In a robot's wrist two axes cross at right angles: pitch and swing. This part turns about the first and carries the drive of the second. Distances are from the crossing point.

- Pitch side: a bearing, 35 x 47 x 10 mm, lies from 36.5 to 46.5 mm. The frame that holds it begins at 35 mm, and has a 43 mm opening there. A pulley follows at 46.5 mm, with six 3.4 mm holes on a 26 mm circle and a 16 mm locating sleeve. It must clamp the bearing's inner ring.
- Swing side: the drive is 62 mm across from 9 to 26.5 mm, 58 mm across behind that, and centred on the crossing. It needs a seat 6 mm thick, from 26.5 to 32.5 mm, with a 42 mm bore, six M2.5 screws on a 51 mm circle and a 2.5 mm dowel.
- A 4 mm harness passes from the pulley's bore to the drive's rear. Within the part it wears a slit silicone sleeve, 5.2 mm outside and 11 mm long.
- Peak torques: 18 Nm in pitch, 36 Nm in swing.

100 a year.

Space is the problem: the drive's body ends 31 mm from the crossing and the bearing starts at 36.5. The part is an angle, milled from solid aluminium 7075, whose foot is hollowed to a saddle under the drive. Along its lowest line 5.1 mm of metal remains above the bearing on the seat's side.

Beside the bearing's shoulder the foot thins to 3.1 mm. There the swing peak twists it with roughly 36 Nm x 8 mm / 2,560 mm⁴ = 110 MPa in shear, which is why I choose the strong alloy.

The journal is in one piece with the foot. It is 9.8 mm long for a 10 mm bearing, so the pulley clamps the ring and not the journal's end. Six M3 threads and a reamed bore for the sleeve take the pulley. A 5.2 mm cross hole leads the harness out to the rear. It is open to the saddle along its top, and leaves 0.9 mm of metal above the bearing there.

CAD program (build123d, mm):

```python
"""Wrist cross. Under its foot is the journal of the pitch axis; the foot is hollowed to a saddle under the swing module.
The foot's underside is z = 0. The pitch axis is z, with the bearing below; the swing axis lies along x at z = 34.5, where the two cross."""

import math
from dataclasses import dataclass
from build123d import *

def polar(r, angle):
    return r * math.cos(math.radians(angle)), r * math.sin(math.radians(angle))


def circle_of(r, count, start=30):
    return [polar(r, start + 360 * k / count) for k in range(count)]


CUT = Mode.SUBTRACT
LEAD_IN = 0.5  # on seats and spigots
THREADS = {2: (0.4, 2.4, 3.8, 4.4, 1.5), 2.5: (0.45, 2.9, 4.5, 5, 2), 3: (0.5, 3.4, 5.5, 6, 2.5), 4: (0.7, 4.5, 7, 7.6, 3), 5: (0.8, 5.5, 8.5, 9.4, 4), 6: (1, 6.6, 10, 11, 5), 8: (1.25, 9, 13, 14, 6)}
DRILL_POINT = 118
BEARINGS = {"6802": (15, 24, 5), "6804": (20, 32, 7), "6805": (25, 37, 7), "6807": (35, 47, 7), "MR128": (8, 12, 3.5), "6701": (12, 18, 4), "6702": (15, 21, 4), "6704": (20, 27, 4)}  # bore, outside, width
BOARD_T = 1.6
SEATED = 0.01
UNDER = 0.03
EASY = 0.02  # play of a dowel, and of a motor bearing's outer ring
DOWEL_LENGTHS = (6, 8, 10, 12, 14, 16, 18, 20, 22, 24, 26, 28, 30, 32, 35, 40, 45, 50)


@dataclass(frozen=True)
class Header:
    """A keyed, latching right-angle header of four ways in a row, and its crimp plug, which stands so far out of it."""
    pitch: float
    amps: float
    size: tuple  # depth, width, height
    plug: float
    hole: float  # in the board
    wire: float


SMALL = Header(2.5, 8, (8.5, 11, 4.4), 6, 1, 1.3)


@dataclass(frozen=True)
class Reducer:
    """A flat, housed strain-wave unit. It is one size larger than a long one of the same torque. The bolt circles in its case and flange are drilled to order."""
    size: int
    d: float
    torque: tuple  # the limits for the average and for the repeated peak
    grams: tuple  # ring, output, wave generator


@dataclass(frozen=True)
class Joint:
    """A hollow-shaft joint module. Its output face is z = 0, its body lies below, and the harness comes in along x."""
    size: int  # the module's frame number
    d: float
    nose: float  # the output stands so far proud of the plate that carries the module
    seat: float  # that plate's thickness
    ring: float  # length of the reducer's outer ring
    pilot: float
    flange: float
    spigot: float
    seat_screws: tuple  # thread, radius
    output_screws: tuple
    rear_screw: float
    stator: tuple  # diameter, length
    bearing: str
    brake: tuple  # diameter, length, holding torque
    tube: tuple  # outside, bore
    cover: float
    ratio: int
    watts: int
    torque: tuple  # held for good (within the reducer's limit for the average torque), peak
    leads: float  # across the motor's three leads
    dowel: float  # clocks the seat and the output, and so gives the joint its zero
    harness: float  # the thickest that passes
    header: Header
    header_r: float
    reducer: Reducer
    steady: str  # the ball bearing that carries the cable tube's free end in the rotor shaft
    seal: tuple  # outside and width of the lip seal between these two, which keeps the reducer's grease from brake and encoders
    code_ring: float  # outside of the output encoder's ring
    board_bore: float
    screws: tuple = (6, 6)  # in the seat, in the output

    z_seat = property(lambda j: -j.nose - j.seat)
    z_housing = property(lambda j: j.z_seat - j.ring)
    z_stator = property(lambda j: j.z_housing - BEARINGS[j.bearing][2])
    z_bearing = property(lambda j: j.z_stator - j.stator[1] - 1)
    z_cup = property(lambda j: j.z_bearing - SPIGOT_H)
    z_brake = property(lambda j: j.z_bearing - BEARINGS[j.bearing][2] - LIP)
    z_encoder = property(lambda j: j.z_brake - j.brake[1] - 0.5)
    z_tail = property(lambda j: j.z_encoder - ENCODER_T)
    z_head = property(lambda j: j.z_housing + j.ring / 2)
    z_board = property(lambda j: j.z_encoder - 5.5)
    z_cover = property(lambda j: j.z_board - BOARD_T)
    z_end = property(lambda j: j.z_cover - j.cover)
    z_plug = property(lambda j: j.z_cover - j.header.size[2] / 2)
    z_lane = property(lambda j: j.z_end + j.harness / 2 + 0.2)
    z_wave = property(lambda j: j.z_housing + SPIGOT_H + 0.5)
    shaft = property(lambda j: BEARINGS[j.bearing][0])
    rim = property(lambda j: j.seat_screws[1] - j.rear_screw / 2 - 1.5)  # inner radius of the cup and the cover
    socket = property(lambda j: (j.header_r, j.header_r + j.header.size[0]))
    plug_end = property(lambda j: j.socket[1] + j.header.plug)
    splice = property(lambda j: j.plug_end - 2)  # where the board's lead leaves the harness
    bus_pins = property(lambda j: [(j.header_r + 1.5, k * j.header.pitch, j.header.hole) for k in (-1.5, -0.5, 0.5, 1.5)])
    read_head = property(lambda j: (j.code_ring / 2 + 0.3, j.shaft / 2 + 4.3, j.shaft / 2 + 7.3))  # radii: at the output's ring, at the motor's, outside
    seat_dowel = property(lambda j: next(v for v in DOWEL_LENGTHS if v >= j.ring + 2 * j.dowel + 1.5))
    output_dowel = property(lambda j: next(v for v in DOWEL_LENGTHS if v >= 2 * j.dowel + 1))
    lead = property(lambda j: (1.5 + (j.leads - j.stator[0]) / 2, 0))  # where the motor's leads pass the cup
    seat_holes = property(lambda j: circle_of(j.seat_screws[1], j.screws[0], 180 / j.screws[0]))
    output_holes = property(lambda j: circle_of(j.output_screws[1], j.screws[1], 180 / j.screws[1]))
    rear_holes = property(lambda j: circle_of(j.seat_screws[1], 3, 60))
    cover_holes = property(lambda j: circle_of(j.seat_screws[1], 3, 30))
    brake_holes = property(lambda j: circle_of(j.brake[0] / 2 - 2.5, 2, 90))


SPIGOT_H = 2
LIP = 1.5
ENCODER_T = 2
J14 = Joint(14, 58, 3, 6, 17.5, 42, 36, 16, (2.5, 25.5), (3, 13), 2.5, (44, 12), "6802", (34, 7, 0.2), (8, 6.5), 6, 100, 80, (14, 36), 3, 2.5, 4, SMALL, 9.5,
            Reducer(17, 62, (27, 37), (200, 140, 30)), "MR128", (12, 3), 16, 11)
SWING_Y = 35.5
WRIST_BEARING = (35, 47, 10)
WRIST_BEARING_X = 36.5
NIP = 0.2
PULLEY_PILOT = (14, 16, 10)
CROSS_SLEEVE = (4.2, 5.2, 11)
CROSS_CABLE_Z = 1.5


def rod(d, a, b):
    a, b = Vector(a), Vector(b)
    return Solid.make_cylinder(d / 2, (b - a).length, Plane(a, z_dir=b - a))


def block(xs, ys, zs):
    return Solid.make_box(*(abs(b - a) for a, b in (xs, ys, zs)), Plane((min(xs), min(ys), min(zs))))


def across_x(x):
    """The plane at x whose sketch axes are y and z."""
    return Plane.YZ.offset(x)


def turned(profile, on=Plane.XY):
    """The solid of a profile (radius, height) about the normal of a plane."""
    face = Face(Wire.make_polygon([on.from_local_coords((r, 0, z)) for r, z in profile]))
    return Solid.revolve(face, 360, Axis(on.origin, on.z_dir))


def prism(outline, on, depth):
    """The solid of a polygon or a flat face, from a plane along its normal."""
    face = Face(Wire.make_polygon(outline)) if isinstance(outline, list) else outline
    return Solid.extrude(on.location * face, on.z_dir * depth)


def belted(*circles):
    """The face inside a band laid round circles (x, y, radius), given anticlockwise; radius 0 is a corner."""
    spans = []
    for (x0, y0, r0), (x1, y1, r1) in zip(circles, circles[1:] + circles[:1]):
        normal = math.degrees(math.atan2(y1 - y0, x1 - x0) - math.acos((r0 - r1) / math.hypot(x1 - x0, y1 - y0)))
        spans.append((Vector(x0, y0) + Vector(polar(r0, normal)), Vector(x1, y1) + Vector(polar(r1, normal)), normal))
    edges = []
    for (x, y, r), (_, arrive, before), (leave, end, after) in zip(circles, spans[-1:] + spans[:-1], spans):
        if (leave - arrive).length > 1e-6:
            edges.append(Edge.make_three_point_arc(arrive, Vector(x, y) + Vector(polar(r, before + (after - before) % 360 / 2)), leave))
        edges.append(Edge.make_line(leave, end))
    return Face(Wire(edges))


def thread_depth(d):
    return 2 * d + 1


def looking(plane):
    """The same plane from behind, with the same x."""
    return Plane(plane.origin, plane.x_dir, -plane.z_dir)


def drilled(profile, on, points):
    """Cuts a hole of this profile (radius, height) at each point of a plane."""
    add([turned(profile, Plane(on.from_local_coords(p), on.x_dir, on.z_dir)) for p in points], mode=CUT)


def holes(d, on, points, depth):
    """Plain holes into the face that lies in a plane."""
    drilled([(0, 0), (d / 2, 0), (d / 2, -depth), (0, -depth)], on, points)


def tapped(d, on, points, depth=None):
    """Blind tapped holes for screws that go so deep; the tap goes further, and the drill further still."""
    reach, pitch = depth or thread_depth(d), THREADS[d][0]
    core, depth, floor = (d - pitch) / 2, reach + 1.3 * pitch, reach + 3 * pitch
    drilled([(0, 0), (d / 2, 0), (d / 2, -depth), (core, -depth), (core, -floor), (0, -floor - core / math.tan(math.radians(DRILL_POINT / 2)))], on, points)


def clearance(d, on, points, depth, sunk=0):
    """Clearance holes for screws of this thread, with counterbores if the heads are sunk."""
    hole, head = THREADS[d][1] / 2, THREADS[d][3] / 2
    drilled([(0, 0), *([(head, 0), (head, -sunk), (hole, -sunk)] if sunk else [(hole, 0)]), (hole, -depth), (0, -depth)], on, points)


def bored(d, on, depth, points=((0, 0),)):
    """A seat with its lead-in."""
    drilled([(0, 0), (d / 2 + LEAD_IN, 0), (d / 2, -LEAD_IN), (d / 2, -depth), (0, -depth)], on, points)


def module_seat(j, on, t, way=1):
    """Cuts what takes a module's outer ring, which bears on the face in this plane; the screws come from the far side. way: -1 if the module's x is opposite to the plane's."""
    bored(j.pilot, on, t)
    clearance(j.seat_screws[0], looking(on.offset(-t)), j.seat_holes, t, t - j.seat + j.seat_screws[0] + 0.2)
    holes(j.dowel + EASY, on, [(way * j.seat_screws[1], 0)], t)


def revolved(*profile):
    """Adds the body of a half section (radius, z) about Z."""
    with BuildSketch(Plane.XZ) as half:
        Polygon(*profile, align=None)
    revolve(half.sketch, Axis.Z)


def facing_right(x):
    """The plane at x that looks to -x; its sketch axes are z and y."""
    return Plane((x, 0, 0), (0, 0, 1), (-1, 0, 0))


def waisted(*faces, radius=10):
    """Faces joined into one outline, with a radius for the cutter in every inside corner."""
    with BuildSketch() as outline:
        add(faces)
        face = outline.face()
        hollow = [v for v in face.vertices() if sum(face.is_inside(Vector(v) + Vector(polar(0.2, a + 4))) for a in range(0, 360, 8)) > 23]
        if hollow:
            fillet(hollow, radius)
    return outline.sketch.face()


def disc(x, y, r):
    return Face(Wire.make_circle(r, Plane((x, y, 0))))


def polygon(*corners):
    return Face(Wire.make_polygon(corners))


def bracket(plan, t, sides, round_to=0):
    """An angle from the solid. plan: the foot's outline on z = 0; sides: (x0, x1, outline) of the upright; up to round_to this keeps within the foot's outline."""
    for x0, x1, outline in sides:
        add(prism(outline, across_x(x0), x1 - x0))
    add(block((-99, 99), (-99, 99), (-1, max(round_to, t))) - prism(plan, Plane.XY.offset(-1), 300), mode=CUT)
    add(prism(plan, Plane.XY, t) & block((-99, sides[0][0]), (-99, 99), (0, t)))


def stem(half_width, z0, z1, y=0):
    return polygon((y - half_width, z0), (y + half_width, z0), (y + half_width, z1), (y - half_width, z1))


CROSS_H = J14.d / 2 + 5.5
CROSS_FOOT = 8


def upright(x, y, z):
    """The plane of a bracket's upright that looks inward, at an axis."""
    return Plane((x, y, z), (0, 0, 1), (-1, 0, 0))


x0, x1, (bore, _, width) = SWING_Y + J14.z_seat, SWING_Y - J14.nose, WRIST_BEARING
r, shoulder, end = (bore + SEATED) / 2, CROSS_H - WRIST_BEARING_X, CROSS_H - WRIST_BEARING_X - width + NIP
with BuildPart() as part:
    bracket(belted((0, 0, 20), (x1, -20, 0), (x1, 20, 0)), CROSS_FOOT, [(x0, x1, waisted(stem(20, 0, CROSS_H), disc(0, CROSS_H, 29.5)))])
    add(rod(J14.reducer.d + 0.8, (-30, 0, CROSS_H), (x0, 0, CROSS_H)), mode=CUT)
    revolved((0, 0), (bore / 2 + 2, 0), (bore / 2 + 2, shoulder), (r, shoulder), (r, end + LEAD_IN), (r - LEAD_IN, end), (0, end))
    module_seat(J14, upright(x0, 0, CROSS_H), J14.seat, -1)
    holes(PULLEY_PILOT[1] - UNDER, Plane.XY.offset(CROSS_FOOT), [(0, 0)], CROSS_FOOT - end)
    tapped(3, looking(Plane.XY.offset(end)), J14.output_holes)
    holes(CROSS_SLEEVE[1], facing_right(-20), [(CROSS_CABLE_Z, 0)], 14)  # the cable's way to the rear

result = part.part
```
